Design the left end of a survey drone's wing. The aircraft cruises at up to 30 m/s and is carried and rigged by hand, so the end gets knocked.

- The wing panel stops 1,170 mm from the aircraft's middle. Its section there has a 182 mm chord and is 22 mm thick with 2% camber.
- The panel is two formed skins, 1.15 mm thick, that meet on a flat plane and are open at the end.
- A plywood web inside the panel stops at 1,161.8 mm.
- Span limit: 1,400 mm from the middle.
- The end is to turn upward, with no step where it meets the panel.
- Air load: about 12 N in a 4 g gust, centred some 30 mm beyond the joint.
- It stays on for life. 150 a year.

An upturned tip leaves the flat plane on which the wing's formed skins part, so it cannot be drawn with them. At 150 a year it is printed in PA12 in one piece.

The outside starts with the panel's own section, so there is no step. It then narrows from 182 to 46 mm of chord and rises 52 mm, ending 1,250 mm from the aircraft's middle, inside the span limit.

The tip is hollow with a 1 mm wall. That is enough for 12 N, and weight at the end of a wing is costly.

A spigot 8 mm deep slides between the skins, with 0.2 mm for glue and a 1.4 mm wall. It carries the small bending load in shear round its whole edge, and stops just short of the web. The spigot is open in the middle, which also lets the loose powder out.

CAD program (CadQuery, mm):

```python
"""Left wing tip."""

import math
import cadquery as cq

WALL = 1.0
OUTER_WALL = 1.15
FIT = 0.2  # glue line between a skin and what is bonded into it
RIM = 1.4
WING_THICK = 0.12
WING_CAMBER = 0.02  # low, so that both skins draw from one flat parting plane; at 14 kg it stalls near 19 m/s
EDGE = 0.8  # half thickness of the trailing edges
ROOT_Y, BOOM_Y, STUB, TIP_Y, HALF_SPAN = 106, 408, 17, 1170, 1250
PLAN = [(ROOT_Y, 353, 626), (BOOM_Y - STUB, 367, 614), (BOOM_Y + STUB, 367, 614), (TIP_Y, 403, 585)]
TIP = [(TIP_Y, 403, 585, 22, 0), (1180, 406, 586, 21.5, 1.5), (1192, 416, 588, 21, 8), (1210, 440, 591, 19, 21), (1228, 472, 593, 14, 35),
       (1242, 508, 594, 8, 46), (HALF_SPAN, 548, 594, 3, 52)]


def through(rows, x):
    """The row at x, on curves that pass through all rows and never overshoot them."""
    k = min(max(sum(r[0] <= x for r in rows) - 1, 0), len(rows) - 2)

    def rate(i, c):
        i = min(max(i, 0), len(rows) - 2)
        return (rows[i + 1][c] - rows[i][c]) / (rows[i + 1][0] - rows[i][0])

    def slope(i, c):
        p, q = rate(i - 1, c), rate(i, c)
        return 2 * p * q / (p + q) if p * q > 0 else 0

    h = rows[k + 1][0] - rows[k][0]
    t = (x - rows[k][0]) / h
    return [(1 - t) ** 2 * ((1 + 2 * t) * rows[k][c] + t * h * slope(k, c)) + t * t * ((3 - 2 * t) * rows[k + 1][c] + (t - 1) * h * slope(k + 1, c))
            for c in range(1, len(rows[0]))]


def steps(a, b, count):
    return [a + (b - a) * k / count for k in range(count + 1)]


def outline(points):
    curve = cq.Edge.makeSpline(points, parameters=list(range(len(points))))
    return cq.Wire.assembleEdges([curve, cq.Edge.makeLine(points[-1], points[0])])


def wing_row(y):
    """Leading edge, trailing edge, thickness, camber and rise of the section at y."""
    (y0, lead0, trail0), (y1, lead1, trail1) = PLAN[:2] if y <= BOOM_Y else PLAN[2:]
    t = (y - y0) / (y1 - y0)
    lead, trail = lead0 + t * (lead1 - lead0), trail0 + t * (trail1 - trail0)
    return lead, trail, WING_THICK * (trail - lead), WING_CAMBER * (trail - lead), 0


def tip_row(y):
    lead, trail, thick, rise = through(TIP, max(y, TIP_Y))
    return lead, trail, thick, thick * WING_CAMBER / WING_THICK, rise


def level(row_at, x, y, side, inset=0.0):
    """z of the upper (side 1) or lower (-1) skin of a four-digit NACA section, inset square to it."""
    found = []
    for a in steps(-1.2, 1.2, 8) if inset else [0]:
        lead, trail, thick, camber, rise = row_at(y + inset * math.sin(a))
        for b in steps(-math.pi / 2, math.pi / 2, 16) if inset else [0]:
            u = min(max((x + inset * math.cos(a) * math.sin(b) - lead) / (trail - lead), 0), 1)
            half = 5 * (0.2969 * u ** 0.5 - 0.126 * u - 0.3516 * u ** 2 + 0.2843 * u ** 3 - 0.1036 * u ** 4) * (thick - EDGE) + EDGE * (u - u ** 100) ** 0.5
            arch = camber * (1 - ((u - 0.4) / (0.4 if u < 0.4 else 0.6)) ** 2) + rise
            found.append(half + side * arch - inset * math.cos(a) * math.cos(b))
    return side * min(found)


def reach(row_at, y, inset, least):
    """From where to where along the chord a section is at least so thick."""
    lead, trail = row_at(y)[:2]
    ends = []
    for bad, need in ((lead + inset, 0.02), (trail - inset, least)):
        good = lead + 0.3 * (trail - lead)
        for _ in range(16):
            x = (good + bad) / 2
            thick = sum(s * level(row_at, x, y, s, inset) for s in (1, -1))
            good, bad = (x, bad) if thick > need else (good, x)
        ends.append(good)
    return ends


def foil(row_at, y, inset=0.0, least=1.0):
    """The section at y from the trailing edge round the nose and back."""
    lead, trail = reach(row_at, y, inset, least)
    xs = [lead + (trail - lead) * t * t * (2 - t) for t in steps(0, 1, 22)]
    upper, lower = ([cq.Vector(x, y, level(row_at, x, y, s, inset)) for x in xs] for s in (1, -1))
    return [*upper[:0:-1], (upper[0] + lower[0]) * 0.5, *lower[1:]]


def spaced(row_at, a, b, count):
    """Stations from a to b at even steps along the leading edge: a loft through uneven ones bulges."""
    ys = steps(a, b, 200)
    run = [0]
    for p, q in zip(ys, ys[1:]):
        run.append(run[-1] + math.hypot(q - p, row_at(q)[0] - row_at(p)[0]))
    return [through(list(zip(run, ys)), s)[0] for s in steps(0, run[-1], count)]


def blade(row_at, a, b, count, inset=0.0, least=1.0):
    """A lifting body along y from a to b, lofted in so many steps."""
    sections = [outline(foil(row_at, y, inset, least)) for y in spaced(row_at, a, b, count)]
    return cq.Workplane(obj=cq.Solid.makeLoft(sections))


TIP_SPIGOT = 8


def spigot(y, length, inset):
    """The wing's end section, inset, from y towards the root."""
    points = [(p.x, p.z) for p in foil(wing_row, TIP_Y, inset, least=4)]
    return (
        cq.Workplane("XZ", origin=(0, y, 0))
        .spline(points, parameters=list(range(len(points))))
        .close()
        .extrude(length)
    )


def make_right_wing_tip():
    """The upturned tip, hollow, with a spigot that is bonded between the skins."""
    return (
        blade(tip_row, TIP_Y + FIT, HALF_SPAN, 26)
        .cut(blade(tip_row, TIP_Y + 2, HALF_SPAN - 9, 22, WALL, least=2.5))
        .union(spigot(TIP_Y + 1, TIP_SPIGOT + 1, OUTER_WALL + FIT))
        .cut(spigot(TIP_Y + 3, TIP_SPIGOT + 4, OUTER_WALL + FIT + RIM))
    )


def make_left_wing_tip():
    return make_right_wing_tip().mirror("XZ")


result = make_left_wing_tip()
```
